The thin steel cup of a strain wave gear drives a robot's wrist. Its floor must be clamped to the wrist body and centred there, and the gear's input shaft needs a bearing at its tail in the same place.

Heights count up from the wrist's face. The cup's floor has a boss 52 across and 3 thick, with a bore of 26 and eight holes for M8 on a circle of 40. The wrist has the matching threads and a bore of 26 H7, 5 deep. The tail bearing is 10 × 22 × 6; its outer ring is bonded in, with its upper face at height 8.

Above, the hub of the wave generator turns at height 18, 31 across, and must clear the screws.

The peak torque is 333 N m. Grease all round. We build 300 robots a year, with one of these in each.

Clamping, centring and carrying the shaft's tail all happen on one axis, so one turned ring of C45 does all three.

Its spigot, 25.96 across and 7 long, passes through the cup's 3 mm floor and 4 into the wrist's bore, so cup and wrist are centred by the same surface.

The flange is as wide as the boss, 52, and presses on all of it. It is 5 thick. With the M8 heads on top, the stack ends at 3 + 5 + 8 = 16, which leaves 2 under the generator's hub.

The torque goes by friction: 333 / (8 × 0.02) = 2.1 kN a screw, or about 17 kN of clamping at a friction of 0.12, which a class 12.9 M8 gives easily.

The bearing sits in a bore of 22, 6 deep, flush with the top, against a shoulder with an 18 hole. Between this seat and the screw holes 4.5 of steel remain.

The part in CadQuery (millimetres):

```python
"""J5 clamp ring. The wrist's face, from which the heights count up, lies at z = -24."""

import cadquery as cq

LEAD_IN = 0.6
PLAY = 0.04  # off a spigot in a bored seat
CLEAR = {3: 3.4, 4: 4.5, 5: 5.5, 6: 6.6, 8: 9, 10: 11, 12: 13.5, 14: 15.5}

CUP_DEPTH = 24
CUP_BOSS = (52, 3)
CUP_BORE = 26
CUP_BOLTS = (40, 8)  # bolt circle diameter, count
CLAMP_TOP = -16
TAIL_BEARING = (10, 22, 6)

spigot, rim, seat = (CUP_BORE - PLAY) / 2, CUP_BOSS[0] / 2, TAIL_BEARING[1] / 2
under, tip, c = CUP_BOSS[1] - CUP_DEPTH, -CUP_DEPTH - 4, LEAD_IN
floor = CLAMP_TOP - TAIL_BEARING[2]

clamp_ring_profile = [
    (seat - 2, tip),
    (spigot - c, tip),
    (spigot, tip + c),
    (spigot, under),
    (rim - c, under),
    (rim, under + c),
    (rim, CLAMP_TOP),
    (seat + c, CLAMP_TOP),
    (seat, CLAMP_TOP - c),
    (seat, floor),
    (seat - 2, floor),
]

ring = (
    cq.Workplane("XZ")
    .polyline(clamp_ring_profile)
    .close()
    .revolve(360, (0, 0, 0), (0, 1, 0))
)

# Cup screws
ring = (
    ring.faces(">Z")
    .workplane(origin=(0, 0, CLAMP_TOP))
    .polarArray(CUP_BOLTS[0] / 2, 0, 360, CUP_BOLTS[1])
    .hole(CLEAR[8])
)

result = ring
```
